The shaft of an upright slurry pump hangs its impeller below two bearings and is driven from above at 2,500 rpm.

Heights from the casing's top face, up positive:
- Impeller hub: −54 to −16 mm, bore 22 mm, 6 mm key. A washer and an M10 screw clamp it from below.
- Mechanical seal for a 25 mm shaft: −12 to 30 mm, slid on from below.
- Two roller bearings, 25 mm bore and 17 mm wide: 36 to 53 and 76 to 93 mm. Their inner rings are pressed on and must be held apart.
- Coupling sleeve, 25 mm bore with an 8 mm key, from 93 mm up. The motor's shaft ends at 118 mm.

Torque is 73 N·m. The flow pushes the impeller sideways with 1.1 kN at −60 mm. Sludge reaches the lower end. 40 a year.

Sludge touches the lower end, so the shaft is 304. It is turned from both ends of a bar.

The diameters step so that everything goes on from the ends: 22 mm for the impeller, 25 mm for seal and bearings, and a 32 mm collar from 53 to 76 mm. The lower bearing comes up against the collar from below and the upper one from above, which keeps them apart. The bearing seats are 25.01 mm, for a press fit.

The side force bends the shaft most at the lower bearing: 1,100 N × 104.5 mm = 115 N·m. On 25 mm that is 75 MPa, with 24 MPa of shear from the torque.

The shaft runs from −53 to 117 mm. At the bottom it stops 1 mm inside the hub, so the washer clamps the hub and not the shaft. At the top it stays 1 mm clear of the motor's shaft. The lower end is tapped M10, 22 mm deep, and two keyways are milled, 25 and 20 mm long.

The model, in build123d:

```python
"""Pump shaft."""

from build123d import *

SHAFT_D = 25
JOURNAL = 25.01
KEY_W = 8
PUMP_DECK_Z = 284
WEAR_T = 12
VOLUTE_Z = PUMP_DECK_Z + WEAR_T
VOLUTE_PAD_H = 82
VANE_H = 42
IMPELLER_BORE = 22
CARTRIDGE_Z = VOLUTE_Z + VOLUTE_PAD_H
CARTRIDGE_H = 170
PUMP_MOTOR_SHAFT = (10, 52)
PUMP_BEARING_Z = (36, 76)
PUMP_BEARING = "NJ305"  # DIN 5412; the ribs of both inner rings face the shaft's collar, and they run in oil that is poured in before the motor goes on
BEARINGS = {6004: (20, 27, 42, 12), 6205: (25, 33.6, 52, 15), "NJ305": (25, 38, 62, 17)}  # bore, inner ring, outside, width
UP = (Align.CENTER, Align.CENTER, Align.MIN)


def peg(d, length, *places, mode=Mode.ADD):
    """Cylinders that rise from places in the open part."""
    with Locations(*places):
        Cylinder(d / 2, length, align=UP, mode=mode)


def bore(d, length, *places):
    peg(d, length, *places, mode=Mode.SUBTRACT)


def half_section(*points):
    """The half section of a round piece about z, from (diameter, z) pairs."""
    with BuildSketch(Plane.XZ) as section:
        with BuildLine():
            Polyline(*[(d / 2, z) for d, z in points], close=True)
        make_face()
    return section.sketch


HUB_FRONT, HUB_BACK = 15, -23  # from the shroud's vane side
SHROUD_Z = VOLUTE_Z + 1 + VANE_H - CARTRIDGE_Z  # shaft and cartridge have z = 0 on the volute's top
SHAFT_END, SHAFT_SHOULDER, SHAFT_TOP = SHROUD_Z - HUB_FRONT + 1, SHROUD_Z - HUB_BACK, CARTRIDGE_H - PUMP_MOTOR_SHAFT[1] - 1
LOWER_BEARING_TOP, UPPER_BEARING_TOP = (z + BEARINGS[PUMP_BEARING][3] for z in PUMP_BEARING_Z)
PUMP_SHAFT = [(0, SHAFT_END), (IMPELLER_BORE - 1, SHAFT_END), (IMPELLER_BORE, SHAFT_END + 0.5), (IMPELLER_BORE, SHAFT_SHOULDER), (SHAFT_D - 1, SHAFT_SHOULDER), (JOURNAL, SHAFT_SHOULDER + 1),
              (JOURNAL, LOWER_BEARING_TOP), (32, LOWER_BEARING_TOP), (32, PUMP_BEARING_Z[1]), (JOURNAL, PUMP_BEARING_Z[1]), (JOURNAL, SHAFT_TOP - 0.5), (SHAFT_D - 1, SHAFT_TOP), (0, SHAFT_TOP)]
SHAFT_KEYS = [(6, 6, 25, IMPELLER_BORE / 2 - 3.5, (SHAFT_END + SHAFT_SHOULDER) / 2), (KEY_W, 7, 20, SHAFT_D / 2 - 4, SHAFT_TOP - 12)]  # width, height, length, seat, middle

with BuildPart() as shaft:
    revolve(half_section(*PUMP_SHAFT), Axis.Z)
    bore(10, 22, Pos(0, 0, SHAFT_END))
    for width, _, length, seat, middle in SHAFT_KEYS:
        with BuildSketch(Plane.YZ.offset(seat)):
            with Locations((0, middle)):
                SlotOverall(length, width, rotation=90)
        extrude(amount=10, mode=Mode.SUBTRACT)

result = shaft.part
```
